Equal-arm beam for a 2 kg balance scale, 2,000 a year. Datum: the pivot line; x along the beam, y from its middle plane, z up.

- Six hardened knives with 6.025 mm round shanks are pressed in; all edges lie at z 0. End knives: x ±150, y ±36, upright, shank 8.5 long, edge 15 above the shoulder. Centre knives: on the pivot line, shoulders at y ±32, shank 10 long, pointing inward.
- The arms must match within 0.1 mm.
- Side frames stand outside y ±38. Their stops, at x ±135, z −35, must end the swing at 4.4°.
- Pan carriers fill y ±28 from x 139 outward. Their 3.5 mm keeper pins pass below the end knives at z −27.25.
- A fixed hook spans the middle at y −10 to −18, its underside at z 8.7; the beam must be caught by it.
- A fixed bridge lies under the middle. At y ±30 to ±35 it rises to z −24.3, out to x ±58; the hook's foot, which stands on it, rises to z −17, and the foot's two screw heads, at y −22 and from x ±8 outward, to z −14.4. The beam must swing clear of them all.
- An M4 needle stands at the centre, its tip at z 134.5. 2 g must move it 5 mm.
- Load: 35 N an end.

The carriers need the space between the end knives, so the beam is two bars joined by three cross bars, with open ends. It is ductile iron, sand cast lying flat and painted. Iron that can stretch matters at the centre seats, where less than 2 mm of wall surrounds a pressed shank.

The bars are 18 mm deep in the middle and taper outward, so that at full swing they pass 1.2 mm over the bridge. Each carries 17.5 N at 150 mm, about 11 MPa.

The end blocks are milled 15 mm below the pivot line, which brings the end edges up to it. They are 9.5 mm thick, enough for the 8.5 mm shanks, and clear the keepers by 1 mm. They reach out to y = 42, over the frames' stops. Their low place also puts the centre of mass an estimated 10 mm under the line; with 0.52 kg, 2 g then moves the needle's tip 7.8 mm.

The middle cross bar rises to z = 7.5, 1.2 mm under the hook. At full swing its underside passes 1.6 mm over the hook's foot, and its side 1.4 mm from the screw heads. The centre seats are reamed first, and the end seats cut from them in one holding.

CAD program (FreeCAD, mm):

```python
"""Beam."""

from math import atan2, copysign, cos, degrees, radians, tan

import FreeCAD as App
import Part
from FreeCAD import Vector

ARM = 150  # centre edge to end edge
DRAFT, STOCK = 5, 2  # castings: usual draft, and machining stock
CORE = {2.5: 2.05, 4: 3.3, 5: 4.2}
DRILL_POINT = 118
SHANK_D = 6
PIVOT_Y = 32
PIVOT_SHANK = 10
KNIFE_H = 15
BAR_Y, BAR_T, BEAM_PARTING, BEAM_DRAFT = 30, 5, -KNIFE_H, 1.5
BAR_TOP, BAR_BELLY, BAR_WAIST = -4.5, -22.5, (100, -16)
BLOCK_X, BLOCK_T, BLOCK_BOTTOM = (134, 163), 12, -24.5
CRANK_X, CRANK_HEEL = 120, [(121, -16.5), (127, -20.5), (133, -21.5), (136.5, BLOCK_BOTTOM - STOCK)]
CROSS_W, CROSS_TOP, CROSS_FILLET, HUB_D = 11, 7.5, 5, 17  # wide enough for reamed seats
CROSS_STEP = (24, 3.5, -5)  # milled for the centre knife's shoulder: length, corner and floor
TIE_X, TIE_W, TIE_H = 112, 8, 6  # cross bars under the pans
NEEDLE_D = 4
HUB_THREAD = (8, 10.5)
KNIFE_Y = BAR_Y + BLOCK_T / 2

ORIGIN = Vector(0, 0, 0)
X, Y, Z = Vector(1, 0, 0), Vector(0, 1, 0), Vector(0, 0, 1)


def both_sides(half):
    """The whole outline, from the points of its right half."""
    return half + [(-x, z) for x, z in reversed(half) if x]


def outline(points, radii, inset, z):
    """The corners of a polygon, drawn anticlockwise and moved inwards.

    Each is the start, middle, end and centre of its round, and the angle it turns.
    """
    tips = [Vector(x, y, z) for x, y in points]
    corners = []
    for before, tip, after, radius in zip(tips[-1:] + tips[:-1], tips, tips[1:] + tips[:1], radii):
        u, v = (tip - before).normalize(), (after - tip).normalize()
        turn = atan2(u.cross(v).z, u.dot(v))
        tip = tip + (Z.cross(u) + Z.cross(v)) * (inset / (1 + u.dot(v)))
        r = radius - copysign(inset, turn) if radius else 0
        reach = r * tan(abs(turn) / 2)
        start, end = tip - u * reach, tip + v * reach
        centre = start + Z.cross(u) * copysign(r, turn)
        middle = centre + (tip - centre) * cos(turn / 2)
        corners.append((start, middle, end, centre, turn))
    return corners


def drafted(points, radii, height, taper=0):
    """A prism that stands on z = 0 and narrows upwards, with a radius for each corner."""
    low = outline(points, radii, 0, 0)
    high = outline(points, radii, height * tan(radians(taper)), height)
    faces = []
    for ring in (low, high):
        edges = []
        for i, radius in enumerate(radii):
            start, middle, end = ring[i][:3]
            edges.append(Part.makeLine(ring[i - 1][2], start))
            if radius:
                edges.append(Part.Arc(start, middle, end).toShape())
        faces.append(Part.Face(Part.Wire(edges)))
    for i, radius in enumerate(radii):
        start, _, _, centre, turn = low[i]
        top_start = high[i][0]
        last, top_last = low[i - 1][2], high[i - 1][2]
        faces.append(Part.Face(Part.makePolygon([last, start, top_start, top_last, last])))
        if radius:
            side = Part.makeLine(start, top_start)
            faces.append(side.revolve(centre, Vector(0, 0, turn), degrees(abs(turn))))
    return Part.makeSolid(Part.Shell(faces))


def drafted_block(length, width, height, taper):
    """A drafted prism on a centred rectangle."""
    return drafted(both_sides([(length / 2, -width / 2), (length / 2, width / 2)]), [0] * 4, height, taper)


def round_top(shape, radius):
    """Fillet the edges of the top face."""
    top = max(shape.Faces, key=lambda f: f.CenterOfMass.z)
    return shape.makeFillet(radius, top.Edges)


def drilled(d, depth):
    """A blind hole that ends in the drill's point."""
    point = d / 2 / tan(radians(DRILL_POINT / 2))
    profile = Part.makePolygon(
        [ORIGIN, Vector(d / 2, 0, 0), Vector(d / 2, 0, -depth), Vector(0, 0, -depth - point), ORIGIN]
    )
    return Part.Face(profile).revolve(ORIGIN, Z, 360)


def beam_casting():
    """The beam as cast, about its centre edge."""
    parting = Vector(0, 0, BEAM_PARTING)
    root, tip = BLOCK_X

    # one bar with its end blocks: drafted both ways in plan, then cut to its side view
    plan = both_sides(
        [(tip, BAR_Y), (tip, BAR_Y + BLOCK_T), (root, BAR_Y + BLOCK_T), (root - 4, BAR_Y + BAR_T)]
    )
    shelf = BEAM_PARTING + STOCK
    side = both_sides([(0, BAR_BELLY), BAR_WAIST, *CRANK_HEEL, (tip + 1, BLOCK_BOTTOM - STOCK),
                       (tip + 1, shelf), (root, shelf), (CRANK_X, BAR_TOP - 0.5), (0, BAR_TOP)])
    bends = [4 if 1 < abs(x) < tip else 0 for x, z in side]
    side_view = drafted(side, bends, 2 * BAR_Y).rotated(ORIGIN, X, 90).translated(Vector(0, 2 * BAR_Y, 0))
    upper = drafted(plan, [2] * len(plan), -BEAM_PARTING, BEAM_DRAFT)
    bar = upper.fuse(upper.mirror(ORIGIN, Z)).translated(parting).common(side_view)
    bar = bar.makeFillet(
        1.2, [e for e in bar.Edges if e.Length > 100 and e.CenterOfMass.z > BEAM_PARTING + 2]
    )

    # middle cross bar with the needle's hub
    cross = drafted_block(
        CROSS_W, 2 * (BAR_Y + BAR_T) - 0.4, CROSS_TOP + STOCK - 0.2 - BEAM_PARTING, 2.5
    )
    cross = round_top(cross, 3).translated(parting)
    # fillets into the bars, their ends sunk in the iron
    web_x, end_x = CROSS_W / 2 - 0.5, CROSS_W / 2 + CROSS_FILLET
    web_y, end_y = BAR_Y + 0.5, BAR_Y + BAR_T / 2
    web = both_sides([(end_x, -end_y), (end_x, -web_y), (web_x, -web_y),
                      (web_x, web_y), (end_x, web_y), (end_x, end_y)])
    web_radii = [CROSS_FILLET if abs(x) < web_x + 1 else 0 for x, y in web]
    corners = drafted(web, web_radii, BAR_TOP - 1.5 - BEAM_PARTING, BEAM_DRAFT).translated(parting)
    hub_h = CROSS_TOP + STOCK - BEAM_PARTING
    hub = Part.makeCone(HUB_D / 2, HUB_D / 2 - hub_h * tan(radians(3)), hub_h, parting)

    # cross bars under the pans
    tie = round_top(drafted_block(TIE_W, 2 * BAR_Y + BAR_T, TIE_H, DRAFT), 1.2)
    ties = [tie.translated(Vector(x, 0, BEAM_PARTING)) for x in (-TIE_X, TIE_X)]
    return bar.multiFuse([bar.mirror(ORIGIN, Y), cross, corners, hub, *ties])


beam = beam_casting().common(
    Part.makeBox(
        2 * BLOCK_X[1] + 20, 4 * BAR_Y, CROSS_TOP - BLOCK_BOTTOM,
        Vector(-BLOCK_X[1] - 10, -2 * BAR_Y, BLOCK_BOTTOM),
    )
)

# tops of the blocks, and the seats of the end knives
block_l = 2 * (ARM - BLOCK_X[0])
for x in (-ARM, ARM):
    beam = beam.cut(
        Part.makeBox(block_l, 4 * BAR_Y, 2 * STOCK, Vector(x - block_l / 2, -2 * BAR_Y, BEAM_PARTING))
    )
    for y in (-KNIFE_Y, KNIFE_Y):
        beam = beam.cut(
            Part.makeCylinder(SHANK_D / 2, CROSS_TOP - BLOCK_BOTTOM + 1, Vector(x, y, BLOCK_BOTTOM - 1))
        )

# shoulders and seats of the centre knives, and the needle's thread
length, corner, floor = CROSS_STEP
step = Part.makeBox(length, CROSS_W, CROSS_TOP - floor, Vector(-length / 2, PIVOT_Y, floor))
step = step.makeFillet(corner, [e for e in step.Edges if e.BoundBox.ZLength > 1])
beam = beam.cut(step).cut(step.mirror(ORIGIN, Y))
seat = drilled(SHANK_D, PIVOT_SHANK + 1)
for side in (1, -1):
    beam = beam.cut(seat.rotated(ORIGIN, X, -90 * side).translated(Vector(0, side * PIVOT_Y, 0)))
thread, depth = HUB_THREAD
beam = (
    beam.cut(Part.makeCylinder(NEEDLE_D / 2, thread, Vector(0, 0, CROSS_TOP - thread)))
    .cut(drilled(CORE[NEEDLE_D], depth).translated(Vector(0, 0, CROSS_TOP)))
)

result = beam.removeSplitter()
Part.show(result)
```
